The battery of a floor robot is changed from below, by an owner with a screwdriver. This door closes its box. Datum: middle of the box, at the belly's outer face; heights run inward.

- Box: opening 137.6 x 39.6 mm, narrowing to 137.1 x 39.1 mm at the roof, which lies at 22 mm.
- Pack: 136 x 38 x 19.5 mm, 196 g, stiff; it should not rattle.
- Rebate round the opening: 140.8 x 42.8 mm and 2 mm deep, with an ear 12.4 x 10.4 mm at each end, centred at x ±76, y −12.
- Each ear has an 8 mm counterbore to 3.2 mm height at x ±77, y −12, then a 1.8 mm pilot for a 2.2 mm tapping screw with a 4.2 x 1.8 mm head.
- Nothing may stand out of the belly, which slides over sills.
- Quantity: 60,000 a year.

With the belly sliding over sills, the door has to lie flush, so it fills the rebate: a 2 mm plate of 140.4 x 42.4 mm with two ears and 0.2 mm of play all round. It is moulded in ABS, tough enough for knocks from below.

The screw heads need 1.8 mm of depth, which would leave only 0.2 mm of plate beneath them. I add a 7.6 mm boss inside each ear, up to 3.2 mm. The heads then sink flush in 4.6 mm recesses and clamp on 1.4 mm of plastic.

Two ribs, 132 mm long and 0.4 mm high, reach up to the pack. Plate, ribs and pack add up to 21.9 mm in a 22 mm box, so only 0.1 mm is left in height. A pack over 19.6 mm would push the door out of the belly, so that limit goes into the pack's order. Sideways the pack still rattles: even at the roof it has 1.1 mm of play in length and in width. Before this is made, each of the box's four walls must get a soft foam pad, 20 x 10 mm and 1 mm thick, which the pack squeezes to 0.8 mm or less. At about 5 kPa the four pads press with 4 N in all, and their friction can keep the pack from dropping out when the door is off. So that nobody prises at it with the screwdriver, the pack must also get a pull tab of 0.1 mm film, glued to its underside and folded once between the ribs, where there is 0.4 mm of room. The pack weighs on the door with only 2 N. Both screws sit behind the middle, so whether the front edge gapes is to be tested.

The part in FreeCAD (millimetres):

```python
"""Battery door. Flush with the belly."""

import math
import FreeCAD as App
import Part
from FreeCAD import Vector

WALL, THIN = 2, 1.8
DRAFT = 0.7
CLEAR_S = 2.5
SIDES = (1, -1)  # right, left
BATTERY = (136, 38, 19.5)
BATTERY_Y = 59
DOOR_SCREW = (77, 47)
DOOR_BOSS = (7.6, 3.2)


def both(points):
    """Places on the right, and their twins on the left."""
    return [(side * x, y) for side in SIDES for x, y in points]


def plate(size, z0, z1, at=(0, 0), radius=0, grow=0):
    """A rectangular plate by its size and middle, from z0 to z1."""
    x, y = size[0] / 2 + grow, size[1] / 2 + grow
    solid = Part.makeBox(2 * x, 2 * y, z1 - z0, Vector(at[0] - x, at[1] - y, z0))
    if not radius:
        return solid
    upright = [e for e in solid.Edges if e.BoundBox.ZLength > (z1 - z0) / 2]
    return solid.makeFillet(radius, upright)


def peg(at, d, z0, z1, lean=DRAFT):
    """A round boss, d across at z0."""
    height = z1 - z0
    return Part.makeCone(d / 2, d / 2 - height * math.tan(math.radians(lean)), height, Vector(at[0], at[1], z0))


ears = [plate((12, 10), 0, WALL, (x, y - BATTERY_Y), 3) for x, y in both([(DOOR_SCREW[0] - 1, DOOR_SCREW[1])])]
door = plate(BATTERY[:2], 0, WALL, (0, 0), 2, 2.2).multiFuse(ears).removeSplitter()

ribs = [plate((132, 1.4), WALL, WALL + 0.4, (0, side * 10)) for side in SIDES]  # ribs that carry the pack
screws = both([(DOOR_SCREW[0], DOOR_SCREW[1] - BATTERY_Y)])
bosses = [peg(at, DOOR_BOSS[0], WALL, DOOR_BOSS[1]) for at in screws]
door = door.multiFuse(ribs + bosses).removeSplitter()

for x, y in screws:
    door = door.cut(Part.makeCylinder(2.3, THIN, Vector(x, y, 0)))
    door = door.cut(Part.makeCylinder(CLEAR_S / 2, DOOR_BOSS[1], Vector(x, y, 0)))

result = door.removeSplitter()
Part.show(result)
```
